A 47 kg switch box hangs on two horizontal rails, 240 mm over their outer edges and 30 mm front to back, with 4 mm corner radii. Its left end is hooked on first; then it swings in about an upright line 560 mm left of this part's middle. The part, one per box and 500 a year, spaces the box's back 4 mm off the rails, the stop for a gasket. It must also take about 310 N on the top rail before the contact noses, 80 mm to its right, enter the outlet. The noses reach 48 mm behind the rails' front faces. The box has M6 studs 18 mm either side of the part's middle, 168 mm above and below the rails' mid-height. Sliding clamps 60 mm wide sit over the part on those studs. The box's back is 398 mm high.

Two jobs meet here: a flat spacer, and a ledge that finds the rail early. One piece of S235, 4 mm thick, does both. It is laser cut, bent once and zinc plated. The thickness is the gasket's stop, so nothing needs setting.

The flat is 60 x 392 mm with four 7 mm stud holes. Beside its upper end a wing bends back, 6 mm clear of the clamp. The wing's lower edge is 120 mm above mid-height, exactly on the top rail.

The wing reaches 50 mm behind the rail's front face. It is nearer the swing's axis than the noses are, 522 mm against 640, so it arrives first. When the noses reach the outlet the wing is already 50 - 48 x 522 / 640 = 11 mm in. The first 8 mm of its edge is a ramp rising 5 mm, which lifts a box that hangs low. On the rail's flat the pressure is 310 / (4 x 22) = 3.5 MPa.

The model, in OpenSCAD:

```openscad
// Back strap. Its middle, at the rails' mid-height, is x = y = 0; y is up.
// z runs back from the box (z = 0) toward the rails, so +x is to the left, seen from the box's front.

$fn = 96;

HEAVY = 4;
STUD_HOLE = 7;
PM = [-1, 1];
RAIL_Y = 120;
STRAP_W = 60;
STUD_SPAN = 36;
CLAMP_STUD = 48;
CLAMP_HEEL = 12;

half = RAIL_Y + CLAMP_STUD + CLAMP_HEEL + 16;
wing = STRAP_W / 2 + 1.5 * HEAVY;  // inner face of the upright
tip = 54;
eps = 0.1;

function arc(centre, r, from, to, steps = 24) =
    [for (i = [0:steps]) let (a = from + (to - from) * i / steps)
        centre + r * [cos(a), sin(a)]];

// A rectangular plate with rounded corners, standing on z = 0.
module pad(size, t, r) {
    linear_extrude(t)
        offset(r = r)
            square([size[0] - 2 * r, size[1] - 2 * r], center = true);
}

module holes(d, places, t) {
    for (p = places)
        translate([p[0], p[1], -eps])
            cylinder(d = d, h = t + 2 * eps);
}

// A strip bent back from the strap, with an inside radius of one thickness.
module folded(t, width) {
    bend = [wing - t, 2 * t];
    rotate([90, 0, 0])
        linear_extrude(width, center = true)
            polygon(concat(
                [[STRAP_W / 2 - 1, 0]],
                arc(bend, 2 * t, -90, 0),
                [[wing + t, tip + eps], [wing, tip + eps]],
                arc(bend, t, 0, -90),
                [[STRAP_W / 2 - 1, t]]
            ));
}

// Side view of the wing, with its two rear corners rounded.
module outline(r = 3) {
    lead = 5;
    drop = 8;
    setback = r * tan(atan2(drop, lead) / 2);
    hull() {
        polygon([[RAIL_Y, -eps], [RAIL_Y, tip - drop], [half - 6, -eps]]);
        translate([RAIL_Y + lead + setback, tip - r]) circle(r);
        translate([half - 6 - r, tip - r]) circle(r);
    }
}

difference() {
    union() {
        pad([STRAP_W, 2 * half], HEAVY, r = 4);
        intersection() {
            translate([0, RAIL_Y, 0])
                folded(HEAVY, 2 * (half - RAIL_Y));
            rotate([90, 0, 90])
                linear_extrude(STRAP_W)
                    outline();
        }
    }
    holes(STUD_HOLE,
          [for (i = PM, j = PM) [i * STUD_SPAN / 2, (RAIL_Y + CLAMP_STUD) * j]],
          HEAVY);
}
```
